A forklift's carriage is lifted at 2:1 by one leaf chain over a pulley on top of a ram. Please design that pulley; we need 300 a year.

All sizes are from the pulley's axis and mid-plane. The chain is 18 deep and needs 34 between its guides. Its two falls hang with their centrelines 65 from the axis. Each pulls with 21 kN at the rated load, and the chain runs over the pulley at 0.16 m/s.

The pulley turns on a sealed roller bearing, 68 outside and 38 wide, centred on the mid-plane. Spacers of 49 diameter hold the bearing's inner ring from both sides. The cheeks' inner faces are 34.4 from the mid-plane. Another pulley's rim comes within 79 of the axis. The bearing is to be changed in the operator's workshop.

The two falls put 42 kN on the tread, and the chain's plates bear on it with narrow edges. Mild steel would soon be marked there, so the pulley is 42CrMo4, turned from thick-walled tube and blackened.

The tread is 112 mm in diameter: the chain's centreline at 65 mm less half its depth. Flanges of 130 mm guide it on both sides of a 34 mm groove. The width is 62 mm, which leaves 3.4 mm to each cheek. Under the tread 22 mm of steel backs the bearing.

The bearing's outer ring is pressed into a 67.98 mm seat against a lip. The seat is open to one side, so the ring goes in from there and can be driven out through the lip's 62 mm bore. That bore also clears the spacers.

The model, in FreeCAD:

```python
"""Chain pulley."""

import FreeCAD as App
import Part
from FreeCAD import Vector

CHAIN_D = 18
PULLEY_W = 62
FREE_R = 65
SHEAVE_D = 68
SHEAVE_W = 38


def turned(profile):
    """Revolves corners (radius, z) about the z axis."""
    points = [Vector(r, 0, z) for r, z in profile]
    face = Part.Face(Part.makePolygon(points + points[:1]))
    return face.revolve(Vector(0, 0, 0), Vector(0, 0, 1), 360)


radius = FREE_R
width = PULLEY_W
treads = [(-17, 17)]

tread, w, seat = radius - CHAIN_D / 2, width / 2, SHEAVE_D / 2 - 0.01  # N7
grooves = [q for a, b in treads for q in ((radius, a), (tread, a), (tread, b), (radius, b))]

result = turned([(seat - 3, -w), (radius, -w), *grooves, (radius, w), (seat + 0.6, w), (seat, w - 0.6), (seat, -SHEAVE_W / 2), (seat - 3, -SHEAVE_W / 2)])
Part.show(result)
```
